A short adjustable brace props up the body of a tilting vise. This is its lower end piece, 1,500 a year.

Datum: the lower pivot. There the rod swings in a fork with a 10.2 mm gap, on a 7.95 mm pin. The fork's cheeks have a 10 mm radius round the pin, and its floor lies 10 mm behind the pin. The floor reaches 10 mm to each side of the pin. The rod swings through 111°, from nearly straight out of the fork to 15° past square.

The other end goes into an M14 threaded sleeve, 40 mm long, whose middle stands 77 mm from the pivot. A matching rod enters the sleeve from the far side and may reach its middle. An M14 locknut, 7 mm high, sits against the near end of the sleeve. At least one thread diameter must stay engaged.

The brace carries up to 3 kN, push or pull. It gets coolant and chips.

One bar does for both ends: 14 mm C45, the thread's own outside diameter, so the shank is threaded as it stands and the eye is milled from the same round.

The eye has two flats 10 mm apart, leaving 0.2 mm of play in the fork. They run 16 mm past the pin, well clear of the 10 mm cheeks. The end is a ball of 7 mm radius round the pin's centre, so it clears the fork's floor by 3 mm at any angle.

The rod's side does not clear it safely. At 15° past square, the floor's edge is 10 × cos 15° − 10 × sin 15° = 7.07 mm from the rod's centre line, only 0.07 mm outside its 7 mm radius, and ordinary tolerances use that up. So the fork's designer is asked to cut the gap 1 mm deeper, to 11 mm behind the pin. The edge is then 11 × cos 15° − 10 × sin 15° = 8.04 mm from the centre line, which leaves 1 mm beside the rod, and the ball clears the floor by 4 mm. The rod keeps its full 14 mm.

The 8 mm hole leaves 3 mm of steel on each side at the middle. In pull, 3 kN over the remaining 47 mm² is about 64 MPa; on the pin it is 3,000/(8 × 10) = 38 MPa. Both are low for C45.

The rod reaches 74 mm from the pivot. That puts 17 mm of it inside the sleeve, more than one diameter, and stops it 3 mm short of the middle, clear of the other rod. A 1.5 mm chamfer starts the thread. Black finish and oil keep rust off.

The model, in CadQuery:

```python
"""Lower rod."""

import math
import cadquery as cq

rod_d, rod_l, eye_w, eye_l, pin_d = 14, 74, 10, 16, 8

r = rod_d / 2
s = r * math.sqrt(0.5)

rod = (
    cq.Workplane("XZ")
    .moveTo(0, -r)
    .threePointArc((s, -s), (r, 0))
    .lineTo(r, rod_l - 1.5)
    .lineTo(r - 1.5, rod_l)
    .lineTo(0, rod_l)
    .close()
    .revolve(360, (0, 0, 0), (0, 1, 0))
)

# flats of the eye
flats = (
    cq.Workplane("XY")
    .rarray(1, eye_w + rod_d, 1, 2)
    .box(rod_d, rod_d, 2 * eye_l, combine=False)
)

# pin hole
pin = cq.Workplane("XZ").circle(pin_d / 2).extrude(rod_d, both=True)

result = rod.cut(flats).cut(pin)
```
